Central frame of a spraying drone, 100 a year. Datum: its centre, z = 0 on the arm axes.

- Six arm tubes, 39.9 mm outside, every 60° from +x, starting at radius 78. Caps grip them from below between radii 97 and 137, with M4 screws 102 and 126 out and 26 to each side. A 5 mm dowel at radius 104 locates each tube from above.
- Four legs meet z = 0 at x ±108.6, y ±66, with M4 screws at x ±97.6, y ±48 and ±84.
- Dome on top: 225 × 2.5 O-ring, 18 M3 screws at radius 120.
- Belly pan below: six M3 at radius 90.5, midway between arms. Electronics deck above: four M3 at radius 83, ±30° and ±150°.
- Camera strap: M4 at x ±12, y −112.
- Plugs and cables fill the middle to radius 65.5.

A side arm bends its root with 152 N m. Keep water out.

Six bending arms ask for a closed ring. I turn it from 6061, 282 mm across and 26 mm high, then mill the rest; at 100 a year a casting tool isn't needed.

Each tube lies in a half bore, so the ring takes its upward push directly. The metal over the tube is 6 mm thick out to radius 128, and 4 mm under the O-ring's groove. Past radius 128 the rim slopes down and thins it to nothing at radius 133.6, so from there out only the bore's flanks hold the tube. Inside, a 6 mm floor reaches in to radius 66 and clears the plugs and cables. Pockets let the tube ends through it, but stop at radius 76, so a 10 mm band stays closed all round.

Between the arms I scallop the rim for weight: right through at nose and tail, and down to an 8 mm ledge over each leg. The cap and leg screws go into blind threads 9 mm deep, which let no water through. The dowel holes are reamed to 4.98 mm, because only the press fit keeps the dowels up.

Silicone keeps water out where metal alone can't. Each tube is 0.1 mm smaller than its half bore, and that gap runs from the rim to the dry room; the six dome screw holes over the tubes, 7 mm deep in 6 mm of metal, break into it. So I bed each tube in neutral-cure silicone along its whole half bore, and have its cap tightened while that is wet, so that the tube still bears on metal. The pan's six threads go right through the floor. Their screws get the same silicone on the thread and under the head, as sealant on the thread alone would let water past the head and in between pan and floor.

The part in CadQuery (millimetres):

```python
"""Hub."""

import math
import cadquery as cq

ARM_Z = 620
ARMS = (0, 60, 120, 180, 240, 300)
GAPS = tuple(a + 30 for a in ARMS)
ARM_D = 40
ARM_ROOT_R = 78
CORD, CORD_ROOM_W, CORD_ROOM_H = 2.5, 3.4, 2  # O-rings, and the room in which they are squeezed by a fifth
HUB_R, HUB_H, HUB_EDGE_H, HUB_TOP_R = 141, 26, 12, 128
HUB_ROOM_R, HUB_BORE_R, HUB_TAB_T = 97, 66, 6
ROOT_POCKET = (18, 42)  # round each tube's end; the floor inside it stays a closed ring against the arms' bending
ROOT_PIN_R = 104
ROOT_PIN_D = 5
ROOT_PIN_PRESS = 0.02  # its hole is reamed this much under size, as only the fit holds the ISO 2338 m6 dowel up
SCALLOP_R, SCALLOP_AT, SCALLOP_FLOOR, LEDGE_R = 60, 187, 8, 137
CAP_FROM = 97
CAP_SCREWS = [(x, y) for x in (5, 29) for y in (-26, 26)]
PAN_SCREW_R = 90.5  # through threads: these screws get silicone on the thread and under the head
DECK_POST_R = 83
DECK_POSTS = (30, 150, 210, 330)
SEAL_R = (225 + CORD) / 2  # the dome's O-ring
DOME_SCREW_R = 120
DOME_SCREWS = range(0, 360, 20)
STAY_SCREWS = [(-12, -112), (12, -112)]
SKID_X = 351
SKID_Z = 20
LEG_Y = 66
LEG_LEAN = 22
LEG_FULL = (ARM_Z - SKID_Z) / math.cos(math.radians(LEG_LEAN))
LEG_SCREWS = [(-11, -18), (-11, 18)]


def sin(degrees):
    return math.sin(math.radians(degrees))


def cos(degrees):
    return math.cos(math.radians(degrees))


def polar(r, degrees):
    return r * cos(degrees), r * sin(degrees)


def spun(point, degrees):
    return point[0] * cos(degrees) - point[1] * sin(degrees), point[0] * sin(degrees) + point[1] * cos(degrees)


def drilled(points, d, depth, z=0):
    """Cylinders to cut at the points, from z upward, or downward if the depth is negative."""
    return cq.Workplane("XY", origin=(0, 0, z)).pushPoints(points).circle(d / 2).extrude(depth)


HUB_PROFILE = [(HUB_BORE_R, 0), (HUB_R, 0), (HUB_R, HUB_EDGE_H), (HUB_TOP_R, HUB_H), (HUB_ROOM_R, HUB_H), (HUB_ROOM_R, HUB_TAB_T), (HUB_BORE_R, HUB_TAB_T)]
LEG_TOP_X = SKID_X - LEG_FULL * sin(LEG_LEAN)
CAP_BORES = [spun((CAP_FROM + x, y), a) for a in ARMS for x, y in CAP_SCREWS]
LEG_BORES = [(side * (LEG_TOP_X + x), fore * LEG_Y + y) for side in (-1, 1) for fore in (-1, 1) for x, y in LEG_SCREWS]
TAB_BORES = [polar(PAN_SCREW_R, a) for a in GAPS] + [polar(DECK_POST_R, a) for a in DECK_POSTS]
ROOT_POCKET_R = ARM_ROOT_R - 2 + ROOT_POCKET[0] / 2

hub = cq.Workplane("XZ").polyline(HUB_PROFILE).close().revolve(360, (0, 0, 0), (0, 1, 0))

pocket = (
    cq.Workplane("XY", origin=(ROOT_POCKET_R, 0, 0))
    .rect(*ROOT_POCKET)
    .extrude(HUB_TAB_T)
    .edges("|Z")
    .fillet(4)
)
# the tube is bedded here in silicone, against water
tube = cq.Workplane("YZ", origin=(ROOT_POCKET_R, 0, 0)).circle(ARM_D / 2).extrude(HUB_R + 5 - ROOT_POCKET_R)
for a in ARMS:
    hub = hub.cut(pocket.rotate((0, 0, 0), (0, 0, 1), a))
    hub = hub.cut(tube.rotate((0, 0, 0), (0, 0, 1), a))

hub = hub.cut(
    cq.Workplane("XY", origin=(0, 0, HUB_H - CORD_ROOM_H))
    .circle(SEAL_R + CORD_ROOM_W / 2)
    .circle(SEAL_R - CORD_ROOM_W / 2)
    .extrude(CORD_ROOM_H)
)

for a in GAPS:  # scallops: open at nose and tail, with a ledge over each leg
    floor = 0 if a % 180 == 90 else SCALLOP_FLOOR
    hub = hub.cut(drilled([polar(SCALLOP_AT, a)], 2 * SCALLOP_R, HUB_H - floor, floor))
hub = hub.cut(
    cq.Workplane("XY")
    .polarArray(LEDGE_R + 10, GAPS[0], 360, len(GAPS))
    .rect(20, 80)
    .extrude(HUB_H)
)

hub = (
    hub.cut(drilled(CAP_BORES + LEG_BORES + STAY_SCREWS, 4, 9))
    .cut(drilled(TAB_BORES, 3, HUB_TAB_T))
    .cut(drilled([polar(ROOT_PIN_R, a) for a in ARMS], ROOT_PIN_D - ROOT_PIN_PRESS, -(HUB_H - ARM_D / 2 + 1), HUB_H))
    .cut(drilled([polar(DOME_SCREW_R, a) for a in DOME_SCREWS], 3, -7, HUB_H))
)

result = hub
```
